This closes the belt room on the right side, looking forward, of a welding robot's forearm. It comes off for belt service, meets spatter and knocks, and must keep dust out. 400 a year.

Datum: the wrist axis on the forearm's milled rim; x forward, z up, in mm. The rim's outline is R45 about (0, 0), R14 about (-350, 59), R12 about (-352, -29), R80 about (-297, 43), then hollows of R120 about (-162, -127) and R90 about (-92, -104), joined by tangents.

M4 threads, 8.5 deep: (-306, 65), (-197, 57), (-88, 47), (26, 36), (24, -37), (-87, -14), (-194, -5), (-301, -31), (-358, -16), (-358, 40). At (26, 36), (24, -37) and (-87, -14) the rim bulges past this outline, to R5 about the thread.

A gasket, squeezed to 0.8, lies between. The pulley's screw heads stand 12.9 above the rim. Stay within 25 of the rim, as the arm works in narrow frames.

The cover is a shallow dish over 400 mm long that must shrug off spatter and knocks. Sand-cast A356 does that, and at 400 a year a pattern is cheap against a mould or press tool. The rim is faced, the holes are drilled, and it is painted.

It is 18 mm high with a 4 mm roof. The inside then lies 14.8 mm above the forearm's rim, about 2 mm over the pulley's screw heads. With the gasket it stands 18.8 mm out, well within 25.

From 8 mm up, the sides slope in by about 7 mm. That gives draft and leaves no square edge to catch on a frame. The rim is about 4.5 mm wide to press the gasket.

Each screw has an 11 mm boss and a seat 7 mm above the rim, so M4 x 14 screws get 6 mm of thread and their heads stay below the roof. At three screws near the wrist the outline bulges to hold the boss.

The part in CadQuery (millimetres):

```python
"""Near forearm cover.

The wrist axis is at x = 682, y = 0; x is forward and y is up (the brief's z).
The cover's faced rim is on z = 0 and z points out; the forearm's rim is at z = -0.8, under the gasket.
"""

import math
import cadquery as cq

FOREARM_LENGTH = 682
COVER_HIGH = 18
CHEEK_R = 45
FOREARM_SIDE = [(330, -29, 12), (385, 43, 80), (520, -127, -120), (590, -104, -90), (FOREARM_LENGTH, 0, CHEEK_R), (332, 59, 14)]
COVER_SCREWS = [(376, 65), (485, 57), (594, 47), (FOREARM_LENGTH + 26, 36), (FOREARM_LENGTH + 24, -37), (595, -14), (488, -5), (381, -31), (324, -16), (324, 40)]
COVER_BOSS_R = 5.5
COVER_EDGE, COVER_WALL, COVER_SEAT = (8, 7), 4, 7  # height at which the slope begins and how far it draws in; wall; height of the screw seats


def arcs(outline, inset=0):
    """Centre, radius, start angle and sweep of each arc of an outline that is drawn in by inset."""
    normals = [math.atan2(y1 - y0, x1 - x0) - math.acos((r0 - r1) / math.hypot(x1 - x0, y1 - y0)) for (x0, y0, r0), (x1, y1, r1) in zip(outline, outline[1:] + outline[:1])]
    return [(x, y, r - inset, a, (b - a) % math.tau if r > 0 else -((a - b) % math.tau)) for (x, y, r), a, b in zip(outline, normals[-1:] + normals, normals)]


def profile(outline, height, inset=0):
    bends = [[(x + r * math.cos(a + sweep * f), y + r * math.sin(a + sweep * f)) for f in (0, 0.5, 1)] for x, y, r, a, sweep in arcs(outline, inset)]
    path = cq.Workplane("XY", origin=(0, 0, height)).moveTo(*bends[0][0])
    for (_, middle, end), following in zip(bends, bends[1:]):
        path = path.threePointArc(middle, end).lineTo(*following[0])
    return path.threePointArc(bends[-1][1], bends[-1][2]).close().val()


def slab(outline, *levels):
    """A solid through levels (height, inset) of one outline."""
    return cq.Workplane(obj=cq.Solid.makeLoft([profile(outline, height, inset) for height, inset in levels], True))


def cover_body(outline, high, bulges):
    """A cast cover with a sloped edge, standing on z = 0 with its stock."""
    start, draw = COVER_EDGE
    body = slab(outline, (-2, 0), (start, 0.3), (high, draw)).faces(">Z").edges().fillet(5)
    r = COVER_BOSS_R - 0.5
    bulge = cq.Solid.makeCone(r, r - 0.3, COVER_SEAT + 4)
    for x, y in bulges:
        body = body.union(cq.Workplane(obj=bulge).translate((x, y, -2)))
    return body


def cover_core(outline, high, screws):
    start, draw = COVER_EDGE
    bosses = cq.Workplane("XY", origin=(0, 0, -3)).pushPoints(screws).circle(COVER_BOSS_R).extrude(high + 3)
    return slab(outline, (-2, COVER_WALL + 0.5), (start - 1, COVER_WALL + 0.8), (high - COVER_WALL, draw + 2.5)).cut(bosses)


def cover(outline, high, screws, bulges):
    stock = cq.Workplane("XY").rect(2000, 400).extrude(-5)
    return (
        cover_body(outline, high, bulges)
        .cut(cover_core(outline, high, screws))
        .cut(stock)
        .copyWorkplane(cq.Workplane("XY", origin=(0, 0, high)))
        .pushPoints(screws)
        .cboreHole(4.5, 8, high - COVER_SEAT)
    )


result = cover(FOREARM_SIDE, COVER_HIGH, COVER_SCREWS, COVER_SCREWS[3:6])
```
